- Joins fibre, laser and receiver of a single-fibre transceiver and holds the glass between them.
- Datum: the point where the fibre axis meets a 45° splitting filter, 1.6 x 2.2 x 0.2.
- Fibre side: a Ø4.0 face is welded on at 3.1; a Ø1.25 stub reaches in by 1.5.
- Laser side, opposite: a Ø4.8 sleeve is welded on at 3.1. An isolator, Ø2.5 x 1.0, starts at 1.7. Behind it the laser's Ø1.5 lens reaches in to 2.9.
- Receiver side, square to both: a 2.4 square filter, 0.2 thick, at 1.2. Then a can with a Ø4.7 cap, front at 2.1 and Ø5.4 header at 4.3, which must move 0.15 sideways while it is aligned. Its Ø1.5 lens stands out of the cap, to 1.6.
- Room: 3.6 above and below the axis, 2.6 on the side away from the receiver.
- 200,000 a year; 0 to 70 °C without drift.

Three crossing bores and a slanted seat in a 6 mm cube would take many cuts, so the block is metal injection moulded in 304 stainless, which also welds to its neighbours. One core forms the receiver's socket with both filter seats. Two slides form the end faces and beam bores.

The block is 6.2 long, 6.2 high and 5.8 wide. The socket is Ø5.0, which gives the receiver its 0.15 all round and leaves outer walls of about 0.6 at the thinnest. The square filter's seat lies at its bottom, and the 45° seat below that.

The stub's bore is Ø1.6, so the stub can move while the fibre is aligned. On the laser side a Ø2.6 seat takes the isolator, behind a Ø1.0 beam hole. That hole starts 0.25 from the datum toward the fibre, because its edge away from the receiver breaks through the 45° seat at 0.22. Started at the datum, it would leave a sharp lip there, 0.22 high, and on that side be open only 0.28 from the axis instead of 0.5. The top and bottom faces close in by 0.1 toward the far side, as draft.

The model, in CadQuery:

```python
"""Optical block."""

from math import cos, radians
import cadquery as cq

PLAY = 0.1
RUN = 0.15
BLOCK_X = 7.3
BLOCK_L, BLOCK_H, BLOCK_NEAR, BLOCK_FAR, STUB_BORE, BEAM_D = 6.2, 6.2, 2.5, 3.3, 1.6, 1.0
FILTER_X = BLOCK_X + BLOCK_L / 2
BLOCKER = 2.4
GLASS_T = 0.2
SEAT_W = 1.8
SEAT_Y = 1.2
SOCKET_Y = 1.85
BEAM_X = -0.25  # the slanted seat cuts the beam hole's edge at -0.22
ISOLATOR_X = FILTER_X + 1.7
ISOLATOR_D = 2.5
DIODE_CAP = 4.7


def block_cores():
    """The receiver's socket with the two filters' seats, the bore toward the fibre, and the isolator's seat toward the laser."""
    shift = GLASS_T * cos(radians(45))
    x0, x1 = (shift - SEAT_W) / 2, (shift + SEAT_W) / 2
    socket = (
        cq.Workplane("XZ", origin=(0, SOCKET_Y, 0))
        .circle(DIODE_CAP / 2 + RUN)  # room to align the can
        .extrude(-BLOCK_FAR)
    )
    blocker = (
        cq.Workplane("XZ", origin=(0, SEAT_Y, 0))
        .rect(BLOCKER + PLAY, BLOCKER + PLAY)
        .extrude(-BLOCK_FAR)
    )
    seat = (
        cq.Workplane("XY")
        .polyline([(x0, x0 - 2 * shift), (x1, x1 - 2 * shift), (x1, SEAT_Y), (x0, SEAT_Y)])
        .close()
        .extrude(SEAT_W / 2, both=True)
    )
    fibre = cq.Workplane("YZ", origin=(x0, 0, 0)).circle(STUB_BORE / 2).extrude(-BLOCK_L)
    laser = cq.Workplane("YZ", origin=(BEAM_X, 0, 0)).circle(BEAM_D / 2).extrude(BLOCK_L)
    isolator = (
        cq.Workplane("YZ", origin=(ISOLATOR_X - FILTER_X, 0, 0))
        .circle((ISOLATOR_D + PLAY) / 2)
        .extrude(BLOCK_L / 2)
    )
    return [socket, blocker, seat, fibre, laser, isolator]


block = (
    cq.Workplane("YZ")
    .polyline([
        (BLOCK_FAR, BLOCK_H / 2),
        (-BLOCK_NEAR, BLOCK_H / 2 - PLAY),
        (-BLOCK_NEAR, -BLOCK_H / 2 + PLAY),
        (BLOCK_FAR, -BLOCK_H / 2),
    ])
    .close()
    .extrude(BLOCK_L / 2, both=True)
    .edges("|X and >Y").fillet(0.3)
    .edges("|X and <Y").fillet(1.5)
)
for core in block_cores():
    block = block.cut(core)

result = block
```
